A tall robot's front is closed by an ABS strip 144 mm wide and 3 mm thick, which needs stiffening from behind against a 50 N push. Two of these parts do that, 46 mm to each side of the centreline. Heights are from the floor. The strip's outer face is upright above 1,170 mm and leans outward by 8° below, with a 1,500 mm radius between. Frame bulkheads at 420, 920, 1,450 and 1,800 mm have flanges reaching 34 mm down from those heights, parallel to the strip and 8 mm behind its inner face. The part must bear on these flanges. Between bulkheads there is 27 mm of depth behind the strip, and cleats begin 52 mm from the centreline. The robot works indoors, and 50 parts are needed a year.

Between bulkheads the strip spans up to 530 mm. Alone, its section of 324 mm⁴ would bend by about 220 mm under 50 N, so in practice it would simply fold in. Two ribs on edge, 24 mm deep and 3 mm thick, raise the section to about 26,900 mm⁴ and cut that to under 3 mm.

I laser cut the rib from 3 mm ABS sheet. Standing on edge, it has the strip's knee in its outline, so it needs no bending. Being the same plastic as the strip, it can be solvent cemented along its whole front edge.

At each bulkhead a notch leaves 7.8 mm of depth, 0.2 mm short of the flange, so the rib bears there as soon as the strip is pushed. The notches are 46 mm high with 4 mm corner radii. The rib runs from 388 to 1,800 mm, so both ends are slim tongues in front of a flange.

CAD program (CadQuery, mm):

```python
"""Front strip rib."""

import math
import cadquery as cq

TOWER_Y = 125
WALL = 3
FLARE, KNEE_Z, KNEE_R = 8, 1170, 1500
STRIP_RIB = 24
STRIP_RIB_FOOT = 388
TAB_PLAY = 0.2
LEVELS = {"Computer": 420, "Switch": 920, "Controller": 1450, "Wireless": 1800}  # bulkheads
FLANGE_DROP = 34
CLEAT_T = 8  # between a cover's inner face and the flange that carries it


def tan(degrees):
    return math.tan(math.radians(degrees))


def tower_y(z):
    """Half the tower's length: upright above the knee, flared below it."""
    return TOWER_Y + max(KNEE_Z - z, 0) * tan(FLARE)


def strip_face(depth, foot, head):
    """The corners of the line that lies depth behind a strip: foot, both ends of the bend, head."""
    lean = math.radians(FLARE)
    y, knee = TOWER_Y - depth, KNEE_Z - depth * tan(FLARE / 2)
    run = (KNEE_R + depth) * tan(FLARE / 2)
    return foot, (y + run * math.sin(lean), knee - run * math.cos(lean)), (y, knee + run), (y, head)


def strip_section(depth, thickness, foot, head):
    """The section of a strip, or of what lies depth behind it."""
    lean = math.radians(FLARE)
    middle = depth + thickness / 2
    foot_y = TOWER_Y - middle + (KNEE_Z - middle * tan(FLARE / 2) - foot) * tan(FLARE)
    dy, dz = thickness / 2 * math.cos(lean), thickness / 2 * math.sin(lean)
    inner = strip_face(depth + thickness, (foot_y - dy, foot - dz), head)
    outer = strip_face(depth, (foot_y + dy, foot + dz), head)
    return (
        cq.Workplane("YZ")
        .moveTo(*inner[0])
        .lineTo(*inner[1])
        .tangentArcPoint(inner[2], relative=False)
        .lineTo(*inner[3])
        .lineTo(*outer[3])
        .lineTo(*outer[2])
        .tangentArcPoint(outer[1], relative=False)
        .lineTo(*outer[0])
        .close()
    )


def notch(z):
    """The room for a bulkhead's flange whose middle is at height z."""
    lean = math.radians(FLARE if z < KNEE_Z else 0)
    y = tower_y(z) - (WALL + CLEAT_T) / math.cos(lean)
    inward = (0, -math.cos(lean), -math.sin(lean))
    return (
        cq.Workplane(cq.Plane(origin=(0, y, z), xDir=inward, normal=(1, 0, 0)))
        .center(-TAB_PLAY, 0)
        .box(2 * STRIP_RIB, FLANGE_DROP + 12, 2 * WALL, centered=(False, True, True))
        .edges("|X")
        .fillet(4)
    )


def strip_rib(head):
    """Cemented on edge behind a strip; its notches bear on the bulkheads' flanges"""
    part = strip_section(WALL, STRIP_RIB, STRIP_RIB_FOOT, head).extrude(WALL / 2, both=True)
    for z in LEVELS.values():
        part = part.cut(notch(z - FLANGE_DROP / 2))
    return part


result = strip_rib(LEVELS["Wireless"])
```
